- Three of these hold a small gear train's bridge parallel to its main plate, inner faces 4.3 mm apart. That makes 60,000 a year.
- Main plate: brass, 1.2 mm thick, with 2 mm reamed holes. The joint here is permanent.
- Bridge: 1 mm thick, with 2.5 mm holes. It must come off for service and return to the same place.
- An M1.6 × 3 screw holds the bridge from outside; on two of the three it also clamps a 0.5 mm sheet.
- When the bridge goes on, 0.67 mm arbor pivots already stand up, reaching 0.67 mm past the bridge's inner face. They must not have to guide it.
- Nearest moving or fixed neighbour: 2.6 mm from the pillar's axis.
- Indoor use, a trace of oil, forces of a few newtons.

A round part in this number is bar work: brass C360, turned and tapped.

The body is 4 mm across and 4.3 mm long. Its two shoulders set the distance and keep the bridge square. At the plate a 2.03 mm seat, 1 mm long, presses into the 2 mm hole. That is a short seat, so the pillar relies on its broad shoulder to stand upright.

At the bridge a 2.47 mm spigot locates the 2.5 mm hole. It is 0.9 mm long: 0.2 mm more than the pivots' reach, so the bridge is centred before they meet their jewels, and 0.1 mm less than the bridge's thickness, so the screw clamps the bridge.

The M1.6 thread is 3.5 mm deep, enough for the 2.9 mm of screw that enters without the extra sheet. The drill point stops 0.6 mm above the plate's shoulder.

CAD program (CadQuery, mm):

```python
"""Pillar."""

from math import radians, tan
import cadquery as cq

PLAY = 0.03
PRESS = 0.03
SEAT = 2
SCREW_D = 1.6
SCREW_PITCH = 0.35
BRIDGE_T = 1
PILLAR_D = 4
PILLAR_L = 4.3
SPIGOT_D = 2.5
SPIGOT_L = 0.9
PILLAR_TAP_L = 3.5


def rod(d, z0, z1):
    """A round step on the axis of the part being built."""
    return cq.Workplane("XY", origin=(0, 0, z0)).circle(d / 2).extrude(z1 - z0)


def blind_hole(d, depth):
    """A drilled hole with its 118 degree point."""
    return (
        cq.Workplane("XZ")
        .polyline([(0, 0), (d / 2, 0), (d / 2, -depth), (0, -depth - d / 2 / tan(radians(59)))])
        .close()
        .revolve(360, (0, 0, 0), (0, 1, 0))
    )


def tapped_hole(d, pitch, depth):
    """The thread, and the tap drill two pitches further."""
    return rod(d, -depth, 0).union(blind_hole(d - pitch, depth + 2 * pitch))


length = PILLAR_L

pillar = (
    rod(PILLAR_D, 0, length)
    .union(rod(SEAT + PRESS, -BRIDGE_T, 0))
    .union(rod(SPIGOT_D - PLAY, length, length + SPIGOT_L))
    .faces("<Z or >Z")
    .edges()
    .chamfer(0.1)
    .cut(tapped_hole(SCREW_D, SCREW_PITCH, PILLAR_TAP_L).translate((0, 0, length + SPIGOT_L)))
)

result = pillar
```
